In a self-closing water tap, this piece covers the valve chamber, guides the stem and carries the lever.

Datum: the ledge on the tap's body where this piece lands, z up.

- The body has a 20 x 1.5 mm male thread and ends at z 5.5. On it lies a silicone rim, 19.2 mm across and 2.5 mm thick, to be clamped to 2.0 mm.
- The stem is a 4.4 mm rod. Its shoulder, 9 mm across, rests at z -7.3 and must stop after 4.1 mm of lift.
- A spring, 9 mm outside and 7.2 mm inside, stands on the shoulder and wants 14.8 mm of length when shut. It pushes with 13 N shut, 22 N open.
- The lever's heel rocks on a flat face at z 10, up to 9 mm from the axis.
- A 50 N press on the paddle drives the shoulder against its stop with about 190 N and the heel down with about 260 N.
- The spring side stays dry.
- We need 3,000 a year.

Guide, stop and spring seat all lie on the stem's axis, so one central tube does the first two and the ceiling around it the third. The ceiling at z 7.5 clamps the silicone rim to 2.0 mm and gives the spring its 14.8 mm.

The tube hangs down inside the spring, 6.9 mm across at most, and ends at z -3.2, where the shoulder meets it after 4.1 mm. Its end has about 15.5 mm² of section, so 190 N gives 12 MPa, within what polypropylene takes. With the top it guides the rod over more than 13 mm, with 0.15 mm of play a side at the top and 0.28 mm at the lower end.

The top is 2.5 mm thick and flat over 20 mm, enough for the heel. Six small ribs outside give fingers a grip for tightening.

Injection moulding in polypropylene makes all this in one piece, on a core that unscrews from the thread.

CAD program (CadQuery, mm):

```python
"""Tap bonnet, z up. The brief's datum, the ledge on the tap's body, lies here at z = 8.5 (BONNET_LOW)."""

from math import cos, radians, sin
import cadquery as cq

BONNET_D = 23.5
BONNET_LOW = 8.5
BONNET_TOP = 18.5
LEVER_L = 21
TAP_THREAD = 20
CEILING = 16
ROD_D = 4.4
COLLAR_Z = 1.2
PIN_H = 4.5
HEEL_R = 1.5
SWING = 30
LIFT = (LEVER_L / 2 - HEEL_R) * sin(radians(SWING)) - (PIN_H - HEEL_R) * (1 - cos(radians(SWING)))

r, guide, stop = BONNET_D / 2, ROD_D / 2 + 0.15, COLLAR_Z + LIFT
bonnet = (
    cq.Workplane("XZ")
    .polyline([
        (guide, BONNET_TOP), (r - 1.6, BONNET_TOP), (r - 1.4, BONNET_TOP - 0.8), (r - 0.1, BONNET_TOP - 1),
        (r + 0.1, BONNET_LOW), (TAP_THREAD / 2, BONNET_LOW), (TAP_THREAD / 2, CEILING),
        (guide + 1.1, CEILING), (guide + 0.98, stop), (guide + 0.13, stop),
    ])
    .close()
    .revolve(360, (0, 0, 0), (0, 1, 0))
    .edges("%CIRCLE")
    .edges(cq.selectors.RadiusNthSelector(-2))
    .fillet(0.8)
)
ribs = (
    cq.Workplane("XY", origin=(0, 0, BONNET_LOW))
    .polarArray(r, 0, 360, 6)
    .circle(0.9)
    .extrude(7, taper=1)
)

result = bonnet.union(ribs)
```
